The batteries that keep a robot's position sit in a cast-iron box behind its base. We need the lid of their hatch, 1,500 a year.

Measure from the hatch's centre. The opening is 53 × 109 mm. Round it lies a milled seat, about 79 × 165 mm with 8 mm corners, and four M6 threads at ±30.5 mm across and ±64.5 mm along. The joint gets liquid gasket and must keep out dust and splashes.

The batteries and their board hang from the lid and come out with it. They sit on a folded mild-steel carrier whose top flange, 33 × 102 mm, is spot-welded centrally under the lid. Fitters step on the box, so allow 1,000 N on the middle.

A fitter's foot sets the thickness, and the welded carrier sets the material. Mild steel spot-welds to the carrier's flange without trouble. Bridging the 53 mm opening, 1,000 N gives 1,000 × 53 / 4 = 13,250 N mm. On a strip 109 mm wide and 3.04 mm thick that is about 79 N/mm², a third of what S235 bears, even without the flange's help.

The outline follows the seat, 79 × 165 mm with 8 mm corners, so no edge stands out to catch a boot or a cable. The four 6.6 mm holes lie beyond the ends of the opening, where the seat is 28 mm wide and the gasket runs unbroken inside them.

The lid is a flat laser-cut blank with no folds. It is painted only after the carrier is welded on, as paint would spoil the spots.

The model, in CadQuery:

```python
"""Box cover.

x runs across the hatch and y along it. The hatch's centre is at (-384.5, -152.5), and the lid's underside is z = 0.
"""

import cadquery as cq


def grid(across, along):
    return [(a, b) for a in across for b in along]


CLEARANCE = {3: 3.4, 4: 4.5, 5: 5.5, 6: 6.6, 8: 9, 10: 11, 12: 13.5, 16: 17.5, 20: 22}
BOX_COVER = (-424, -345, -235, -70)
BOX_COVER_SPOTS = grid((-415, -354), (-217, -88))
SHEET = 3.04

x0, x1, y0, y1 = BOX_COVER
spots = BOX_COVER_SPOTS
m = 6

cover = (
    cq.Workplane("XY")
    .center((x0 + x1) / 2, (y0 + y1) / 2)
    .rect(x1 - x0, y1 - y0)
    .extrude(SHEET)
    .edges("|Z")
    .fillet(8)
)

# Round holes
holes = cq.Workplane("XY").pushPoints(spots).circle(CLEARANCE[m] / 2).extrude(SHEET)

result = cover.cut(holes)
```
